Two of these blades slide in one slotted rotor and sweep the second stage of an oil-sealed vacuum pump. With 1,000 pumps a year, that makes 2,000 blades.

- Rotor: 37.9 mm diameter, slot 6 mm wide right across it, 1,400 rpm.
- Chamber: iron, 46 mm bore, 9 mm between end walls; its centre lies 4 mm from the rotor axis.
- The blade must follow the wall all round, an 8 mm stroke, and stay guided in the slot when fully out.
- One coil spring, 2.8 mm outside diameter, pushes the two blades apart. It works between 19.3 and 20.1 mm long, at up to 4.5 N, and must not buckle.
- Full atmospheric pressure can act on one side.
- Mineral oil, 10 to 90 °C. The blade must not score the iron or seize when warm.

Rubbing on iron in hot oil calls for a light material that wears before the bore does. Phenolic laminate does this, and it mills cleanly from sheet with no tool to pay for.

The blade is 5.94 mm thick, which leaves 0.06 mm in the slot. It is 8.92 mm wide between walls 9 mm apart. That is 0.04 mm at each end, because laminate grows more than iron when warm.

The tip is a full round of 2.97 mm radius, so it keeps line contact as its angle to the wall changes. Overall length is 19.97 mm. Fully out, about 8 mm stands free and 11.9 mm stays in the slot. The backs of the two blades never come closer than 5.2 mm.

A 3 mm hole, 7 mm deep, is drilled in the middle of the back. It guides the spring over most of its length and sets the spring's working length. The wall beside it is still 1.5 mm.

The model, in CadQuery:

```python
"""Short vane."""

import cadquery as cq

VANE_END = 0.04  # at each end, as warm laminate grows more than iron
LONG = 20
SHORT = 9
SLOT_W = 6
VANE_L = 20
VANE_PLAY = 0.06
SPRING_BORE = 3
SPRING_SEAT = 7
SPRING_PLACES = {LONG: (5, 15), SHORT: (4.5,)}

stage = SHORT

thickness = SLOT_W - VANE_PLAY
back = cq.Plane(origin=(SLOT_W / 2 - VANE_L, 0, 0), xDir=(0, -1, 0), normal=(-1, 0, 0))
blade = (
    cq.Workplane("XY")
    .workplane(offset=VANE_END)
    .moveTo(0, -thickness / 2)
    .threePointArc((thickness / 2, 0), (0, thickness / 2))
    .lineTo(SLOT_W / 2 - VANE_L, thickness / 2)
    .lineTo(SLOT_W / 2 - VANE_L, -thickness / 2)
    .close()
    .extrude(stage - 2 * VANE_END)
    .copyWorkplane(cq.Workplane(back))
    .pushPoints([(0, z) for z in SPRING_PLACES[stage]])
    .hole(SPRING_BORE, SPRING_SEAT)
)

result = blade
```
